This is the hidden joint between a robot's frame and its screen head, which leans back by 6 degrees. Take y to the rear and z from the floor. Below, four cast bosses at z = 992 have M4 threads at x = ±30, y = -10 and 22. The head's flat back passes through y = -32 at that height and -24.5 at z = 1,065, and is held by M4 screws from inside the head at x = ±33, at heights of about 1,024 and 1,056. Two cable plugs lie between those screws. A cover closes the space above z = 1,071. The worst load is a palm on the stop button at y = 17, z = 1,211: 150 N downward, 14 degrees toward the front. 2,000 a year.

The two faces stand 84 degrees apart, so one bend in a steel strip joins them. It is laser-cut from 5 mm S235, 96 mm wide, tapped and zinc plated.

The screws for the head come from inside it, so the threads have to be in the bracket. The screws are 10 mm long and first pass 6 mm of the head's frame and shell, so they find 4 mm of thread, nearly six turns. That is enough in steel, and no loose nut is needed in a place that can't be reached.

A window of 46 x 32 mm between the threads lets the plugs and their cables through. It is also the weak section. It is weakest at the lower pair of threads, which lie beside its rounded corners and leave 46.5 mm of width, 194 mm³. The forward part of the palm's push, 36.3 N, acts 187 mm above them: 6.8 N·m, which gives 35 MPa. That is the forward part alone; the downward part acts behind the bracket and cancels most of it, here and at the bend.

The part in build123d (millimetres):

```python
"""Neck bracket."""

import math
from build123d import *

NECK_TOP = 1074
NECK_FOOT_Z = 992
NECK_SCREW_X, NECK_SCREW_Y, NECK_BRACKET_W, NECK_BRACKET_T = 30, (-10, 22), 96, 5
HEAD_BACK = 50
HEAD_TILT = 6
HEAD = Location((0, -68, 1129), (90 - HEAD_TILT, 0, 0))
NECK_BOLT_X, NECK_BOLT_Y, NECK_WINDOW, NECK_WINDOW_Y = 33, (-100, -68), (46, 32), -86
CLEAR = {3: 3.4, 4: 4.5, 5: 5.5, 6: 6.6}
SIDES = (1, -1)


def slope(degrees):
    return math.tan(math.radians(degrees))


def outline(corners, plane=Plane.XY):
    """A polygon through (x, y, radius), each corner rounded by its radius."""
    with BuildSketch(plane) as sketch:
        turn = sum(a[0] * b[1] - a[1] * b[0] for a, b in zip(corners, corners[1:] + corners[:1]))
        Polygon(*[c[:2] for c in corners[:: 1 if turn > 0 else -1]], align=None)
        for x, y, radius in corners:
            if radius > 0:
                fillet(sketch.vertices().sort_by_distance((x, y, 0))[0], radius)
    return sketch.sketch


def beside(line, distance):
    """The line of (x, y, radius) moved to its left, with concentric corners."""
    heading = [math.atan2(b[1] - a[1], b[0] - a[0]) for a, b in zip(line, line[1:])]
    moved = []
    for (x, y, radius), before, after in zip(line, heading[:1] + heading, heading + heading[-1:]):
        turn = math.remainder(after - before, math.tau)
        reach, way = distance / math.cos(turn / 2), before + turn / 2
        moved.append((x - reach * math.sin(way), y + reach * math.cos(way), radius and radius - distance * math.copysign(1, turn)))
    return moved


def band(line, near, far, plane):
    """The strip between two distances to the left of a line."""
    return outline(beside(line, near) + beside(line, far)[::-1], plane)


def folded(points, thickness, plane):
    """Section of sheet that lies to the left of the points; the inside radius of each bend is one thickness."""
    turns = [(b[0] - a[0]) * (c[1] - b[1]) - (b[1] - a[1]) * (c[0] - b[0]) for a, b, c in zip(points, points[1:], points[2:])]
    radii = [0, *[thickness * (2 if turn > 0 else 1) for turn in turns], 0]
    return band([(*p, r) for p, r in zip(points, radii)], 0, thickness, plane)


def head_point(x, y, z):
    return tuple((HEAD * Pos(x, y, z)).position)


NECK_SCREWS = [(s * NECK_SCREW_X, y) for y in NECK_SCREW_Y for s in SIDES]
NECK_BOLTS = [(s * NECK_BOLT_X, y) for y in NECK_BOLT_Y for s in SIDES]


def head_back_y(z):
    """Y of the head's back at a height."""
    _, y0, z0 = head_point(0, 0, -HEAD_BACK)
    return y0 + (z - z0) * slope(HEAD_TILT)


top = NECK_TOP - 9
with BuildPart() as bracket:
    extrude(folded([(head_back_y(top), top), (head_back_y(NECK_FOOT_Z), NECK_FOOT_Z), (NECK_SCREW_Y[1] + 8, NECK_FOOT_Z)], NECK_BRACKET_T, Plane.YZ), amount=NECK_BRACKET_W / 2, both=True)
    with Locations(*[(x, y, NECK_FOOT_Z) for x, y in NECK_SCREWS]):
        Cylinder(CLEAR[4] / 2, 2 * NECK_BRACKET_T, mode=Mode.SUBTRACT)
    with BuildSketch(Plane(HEAD).offset(-HEAD_BACK)):
        with Locations(*NECK_BOLTS):
            Circle(2)  # M4
        with Locations((0, NECK_WINDOW_Y)):
            RectangleRounded(*NECK_WINDOW, 8)
    extrude(amount=NECK_BRACKET_T + 1, both=True, mode=Mode.SUBTRACT)

result = bracket.part
```
